The thumb of a child-sized robotic hand needs a soft pad that grips smooth objects. It goes on a printed PLA end segment. Distances run from the thumb's end joint toward the tip.

The segment is 17.5 mm round up to 11 mm, where it steps down to a core 14.6 mm across. The core narrows toward the tip. A printed nail covers the top and back of the tip and overhangs the core; its lower edge slopes down toward the back at 29°. The whole thumb ends at 26 mm and should feel smooth, with no raised edges.

The pad presses with about 4 N when the motor stalls, and rubs against held objects. It must stay on without relying on adhesion. Dry indoor use. Five a year.

Silicone is soft, grips smooth surfaces and cures at room temperature, so it can be cast directly round the PLA without softening it. For five a year a simple split mould is enough.

Silicone will not bond to the print, so the shape has to hold it. The pad forms a closed sleeve round the core, trapped between the step at 11 mm and the overhanging nail. It cannot slide off over the tip.

On the gripping side it is about 1.5 mm thick at the step and 1.6 mm at the middle of the pad. That lets it yield round an object while the core still backs it. The outside continues the 17.5 mm round of the segment and meets the nail flush, leaving no edge to catch.

The part in CadQuery (millimetres):

```python
"""Thumb cap."""

import math
import cadquery as cq

FINGER_R, FINGER_TIP = 7.2, 17
THUMB_R, THUMB_OUTER, THUMB_TIP, THUMB_NAIL_SLOPE = 8.75, 26, 15, 29
NAIL_Z = 13.5
TIP_ROWS = [  # height, half width, front, back of a fingertip; the thumb's is the same, wider and shorter
    (0, 7.2, -7.2, 7.2), (3, 7.2, -7.3, 7.1), (6, 7.1, -7.1, 7.1), (9, 6.7, -6.2, 7.1),
    (12, 5.9, -4.5, 7.1), (14.4, 4.9, -2.2, 7), (16, 3.6, 0.6, 6.7), (17, 1.9, 3.4, 5.9)]
CORE_ROWS = [(0, 6, -6, 6), (4, 6, -6, 6), (8, 5.7, -5.3, 5.9), (12, 4.6, -3.1, 5.8), (15, 2.9, -0.7, 5.1)]


def tip_height(height):
    return THUMB_OUTER - THUMB_TIP * (1 - height / FINGER_TIP)


def tip_loft(rows):
    k = THUMB_R / FINGER_R
    wires = []
    for height, half, front, back in rows:
        section = cq.Workplane("XY", origin=(0, k * (front + back) / 2, tip_height(height))).ellipse(
            k * max(half, (back - front) / 2), k * (back - front) / 2)
        wires.append(section.val())
    return cq.Workplane(obj=cq.Solid.makeLoft(wires))


def nail_plane():
    slope = math.radians(THUMB_NAIL_SLOPE)
    return cq.Plane(origin=(0, 0, tip_height(NAIL_Z)), xDir=(1, 0, 0),
                    normal=(0, math.sin(slope), math.cos(slope)))


above_nail = cq.Workplane(nail_plane()).rect(60, 60).extrude(30)

result = tip_loft(TIP_ROWS).cut(above_nail).cut(tip_loft(CORE_ROWS))
```
